A dark band fills the gap round a drone's nose between its upper and lower shells, and should look like a row of sensor windows. Take x left, y aft and z up from the ground, on the centreline. The shells' outline runs through (0, -78.8), (8, -77.7), (15, -74.6), (21.3, -69.3) and (25.6, -62) mm at z 50.5, and leans inward by 2.5 degrees going down; the band must lie flush with it. At either end it meets a face of the lower shell, which leans from y -63.6 at z 42.9 to y -63.3 at z 50.5. The lower shell's edge is at z 42.9. The upper shell's rim is 1.1 mm thick; it lies at z 48.7 in front and rises to 50.5 between y -75.4 and -71. The lower shell has a slot of 6.2 x 1.3 mm at (0, -76.55), right through to its underside at z 41.5, and the space behind the upper rim is free there. The band carries no load but must not rattle or slip out. Yearly need: 200,000.

The band is kept in place by its neighbours, so it needs no screws. A tab of 6 x 1.1 mm at the middle goes down into the lower shell's slot and stands 0.7 mm up behind the upper rim. Once the shells close, it cannot slip out. But it keeps 0.1 mm of play either way in the slot and 0.15 mm in height at its ends, and left loose it would rattle. So I have it glued before the upper shell goes on, with a drop of superglue in the slot and one under each end. The glue is a low-bloom gel: a thin one would run out through the open slot, and a common one can leave a white haze on the dark band.

The ends lean with the lower shell's faces. These come forward to y -63.6 at the foot, so an upright end at y -63.5 would run 0.1 mm into them. Each end therefore slopes from y -63.7 at z 43 to y -63.5 at the top; that leaves a gap of 0.1 to 0.2 mm.

I mould it in ABS, 1.8 mm thick. The windows are recesses 0.6 mm deep, which leaves 1.2 mm behind them, with a shallower 8.4 mm slot at the middle. They face forward and outward, so I draw the part forward out of the mould instead of upward; the recesses then need no slides. For that pull the lower edge slopes by 0.6 degrees, from z 43 at the ends to about 43.2 in front. The upper edge follows the rising rim with a gap of 0.05 to 0.14 mm.

The model, in CadQuery:

```python
"""Nose trim."""

import math
import cadquery as cq

FINE_DRAFT = 0.6  # on the lower edge
BOND = 0.05  # gap under the upper shell's rim
FRONT_SEAM, WAIST_SEAM = 50.5, 34.6
NOSE = [(0, -78.8), (8, -77.7), (15, -74.6), (21.3, -69.3), (25.6, -62), (27.8, -51), (28.8, -38), (28.9, -24.5)]
WAIST = (20.3, -15.5)
SKIRT_LEAN = 2.5
NOSE_SEAM = 48.7
SEAM = [(-75.4, NOSE_SEAM), (-71, FRONT_SEAM)]
TRIM_END, TRIM_Z, TRIM_T, TRIM_TAB_W, TRIM_TAB_Y = -63.5, 43, 1.8, 6, -76.55
HOOD_Z = 41.5


def tan(degrees):
    return math.tan(math.radians(degrees))


def both(half):
    """A whole outline, anticlockwise, from its +x half."""
    return [*half, *[(-x, y) for x, y in half[::-1] if x]]


def inset(points, by):
    """An anticlockwise outline moved inward, by one amount for each edge."""
    ways = [(cq.Vector(*b) - cq.Vector(*a)).normalized() for a, b in zip(points, points[1:] + points[:1])]
    moved = []
    for k, (x, y) in enumerate(points):
        u, v = ways[k - 1], ways[k]
        turn = u.x * v.y - u.y * v.x
        moved.append((x + (by[k - 1] * v.x - by[k] * u.x) / turn, y + (by[k - 1] * v.y - by[k] * u.y) / turn))
    return moved


def plan(z, wall):
    """The outline at height z, moved in by wall: the curve of the nose, then straight to the waist and across."""
    count = len(NOSE)
    points = [cq.Vector(x, y, z) for x, y in inset(both(NOSE + [WAIST]), [wall] * count + [0] + [wall] * count)]
    curve, corners = points[1 - count:] + points[:count], points[count - 1:len(points) + 2 - count]
    steps = [math.dist(a, b) for a, b in zip(NOSE, NOSE[1:])]
    run = [sum(steps[:k]) for k in range(count)]
    nose = cq.Edge.makeSpline(curve, parameters=[-s for s in run[:0:-1]] + run)
    sides = [cq.Edge.makeLine(a, b) for a, b in zip(corners, corners[1:])]
    return cq.Wire.assembleEdges([nose, *sides])


def skirt(wall=0.0):
    """The nose's outline, carried down from the seam."""
    outlines = [plan(z, wall + (FRONT_SEAM - z) * tan(SKIRT_LEAN)) for z in (WAIST_SEAM - 1, FRONT_SEAM + 1)]
    return cq.Workplane(obj=cq.Solid.makeLoft(outlines, True))


top, brow, lean = NOSE_SEAM - BOND, FRONT_SEAM - BOND, (TRIM_END - NOSE[0][1] + 1) * tan(FINE_DRAFT)

recesses = cq.Workplane("XZ", origin=(0, TRIM_END, 0)).moveTo(0, TRIM_Z + 2.2).rect(28, 1.6)
for side in (1, -1):
    corners = [(18, TRIM_Z + 2.2), (23.2, TRIM_Z + 2.2), (23.2, brow - 1.2), (16.5, brow - 1.8)]
    recesses = recesses.polyline([(side * x, z) for x, z in corners]).close()
recesses = recesses.extrude(20).cut(skirt(0.6))
notch = cq.Workplane("XY", origin=(0, NOSE[0][1], TRIM_Z + 2.6)).rect(8.4, 6).extrude(1.6).cut(skirt(0.4))
recesses = recesses.union(notch)

# the ends lean with the lower shell's faces
side_profile = (
    cq.Workplane("YZ")
    .polyline([
        (NOSE[0][1] - 1, TRIM_Z + lean),
        (TRIM_END - 0.2, TRIM_Z),
        (TRIM_END, brow),
        (SEAM[1][0], brow - 0.09),
        (SEAM[0][0], top),
        (NOSE[0][1] - 1, top - 0.05),
    ])
    .close()
    .extrude(60, both=True)
)

# tab: down into the lower shell's slot, where it is glued, and up behind the upper shell's rim
tab = (
    cq.Workplane("XY", origin=(0, TRIM_TAB_Y, HOOD_Z + 0.2))
    .rect(TRIM_TAB_W, 1.1)
    .extrude(NOSE_SEAM + 0.7 - (HOOD_Z + 0.2))
)

trim = skirt().intersect(side_profile).cut(skirt(TRIM_T)).cut(recesses).union(tab)

result = trim
```
